Once a turn, this cam makes a toy spin by pushing a leg to the floor. z runs along the winding shaft toward the knob.

- The acetal spin lever has a ring round the cam, z 6.3 to 8.3. Its opening has 5.75 radius, with a flat sole 2.7 below the axis. The sole must go down by 2.9. The load is about 0.1 N.
- The arbor ends at z 4.95 in a half-round pocket, 1.65 radius and 1.4 deep. Seen from the knob, the cam's high point lies 160° clockwise from the pocket's middle.
- The spring case has a 3.3 hole at z 5.1 to 6.1, in which this end of the arbor needs support.
- A knurled 1.5 wire goes through into the arbor.

The shaft turns both ways. 300,000 a year.

The sole's place and travel settle the lobe: 2.7 + 2.9 = 5.6 mm reach, inside the ring's 5.75. Its nose has 1.2 radius and does all the pushing. Both flanks run straight to a base circle of 2.6 radius, so they pass the sole 0.1 clear, and as they are alike, the nose slides onto it in the same way whichever way the shaft turns. The lobe is 2.6 thick and covers the 2.0 ring with some to spare.

The cam also does the bearing's job. A 3.2 journal runs in the case's 3.3 hole and butts on the arbor. A dog just under half round, 1.2 long, enters the pocket, so the cam goes on at one angle only.

PA6 slides on the acetal lever. A 3.4 hub lengthens the 1.48 bore's grip on the wire, and its free end takes the gate.

The part in FreeCAD (millimetres):

```python
"""Spin cam. Its journal runs in the spring case and butts on the arbor; the wire is pressed through the cam into the arbor."""

import math
import FreeCAD as App
import Part
from FreeCAD import Vector

END_PLAY = 0.15  # at each end of a shaft
GAP = 0.2  # between pieces that slide past each other
PRESS = 0.02
LEAD_IN = 0.25
SHAFT_D = 1.5
HUB_D = 3.4
SPIN_JOURNAL_D, DOG_LENGTH = 3.2, 1.2
CASE_HALF = 6.1
LID_WALL = 1.0
LID = CASE_HALF - LID_WALL
OUTSIDE = CASE_HALF + GAP  # where the lobe and the spin lever begin
CAM_HUB = 1.5
SPIN_THICK = 2.0
SPIN_CAM_R, SPIN_CAM_THICK, LOBE_R, LOBE_NOSE, LOBE_ANGLE = 2.6, 2.6, 5.6, 1.2, 20


def polar(r, degrees):
    return Vector(r * math.cos(math.radians(degrees)), r * math.sin(math.radians(degrees)), 0)


def bearing(way):
    return math.degrees(math.atan2(way.y, way.x))


def web(a, a_d, b, b_d):
    """Two discs and the web between their tangents."""
    along = bearing(b - a)
    lean = math.degrees(math.acos((a_d - b_d) / 2 / (b - a).Length))
    left, right = polar(0.5, along + lean), polar(0.5, along - lean)
    outline = [
        Part.LineSegment(a + right * a_d, b + right * b_d),
        Part.Arc(b + right * b_d, b + polar(b_d / 2, along), b + left * b_d),
        Part.LineSegment(b + left * b_d, a + left * a_d),
        Part.Arc(a + left * a_d, a - polar(a_d / 2, along), a + right * a_d),
    ]
    return Part.Face(Part.Wire([piece.toShape() for piece in outline]))


def bore(d, mouth, end, lead_in=LEAD_IN):
    """A hole along z with a lead-in at its mouth."""
    r, way = d / 2, math.copysign(1, end - mouth)
    points = [(0, mouth), (r + lead_in, mouth), (r, mouth + way * lead_in), (r, end), (0, end), (0, mouth)]
    profile = Part.Face(Part.makePolygon([Vector(x, 0, z) for x, z in points]))
    return profile.revolve(Vector(0, 0, 0), Vector(0, 0, 1), 360)


def layer(outline, z_from, z_to):
    return outline.translated(Vector(0, 0, z_from)).extrude(Vector(0, 0, z_to - z_from))


ARBOR_END = LID - END_PLAY


def dog_outline():
    """The half of the spin cam's journal that reaches into the arbor and times the cam."""
    r = SPIN_JOURNAL_D / 2
    y = math.sqrt(r**2 - GAP**2)
    top, bottom = Vector(-GAP, y, 0), Vector(-GAP, -y, 0)
    arc = Part.Arc(top, Vector(-r, 0, 0), bottom)
    return Part.Face(Part.Wire([arc.toShape(), Part.LineSegment(bottom, top).toShape()]))


def spin_cam_outline():
    return web(Vector(0, 0, 0), 2 * SPIN_CAM_R, Vector(LOBE_R - LOBE_NOSE, 0, 0), 2 * LOBE_NOSE)


SPIN_CAM_END = OUTSIDE + SPIN_THICK + CAM_HUB
DOG_END = ARBOR_END - DOG_LENGTH

lobe = layer(spin_cam_outline(), OUTSIDE, OUTSIDE + SPIN_CAM_THICK)
hub = Part.makeCylinder(HUB_D / 2, SPIN_CAM_END - OUTSIDE, Vector(0, 0, OUTSIDE))
journal = Part.makeCylinder(SPIN_JOURNAL_D / 2, OUTSIDE - ARBOR_END, Vector(0, 0, ARBOR_END))

dog = layer(dog_outline(), DOG_END, ARBOR_END)
end_edges = [e for e in dog.Edges if abs(e.CenterOfMass.z - DOG_END) < 0.01]
dog = dog.makeChamfer(LEAD_IN, [max(end_edges, key=lambda e: e.Length)])
dog = dog.rotated(Vector(0, 0, 0), Vector(0, 0, 1), -LOBE_ANGLE)

cam = lobe.multiFuse([hub, journal, dog]).removeSplitter()
cam = cam.cut(bore(SHAFT_D - PRESS, SPIN_CAM_END, DOG_END))

result = cam
Part.show(result)
```
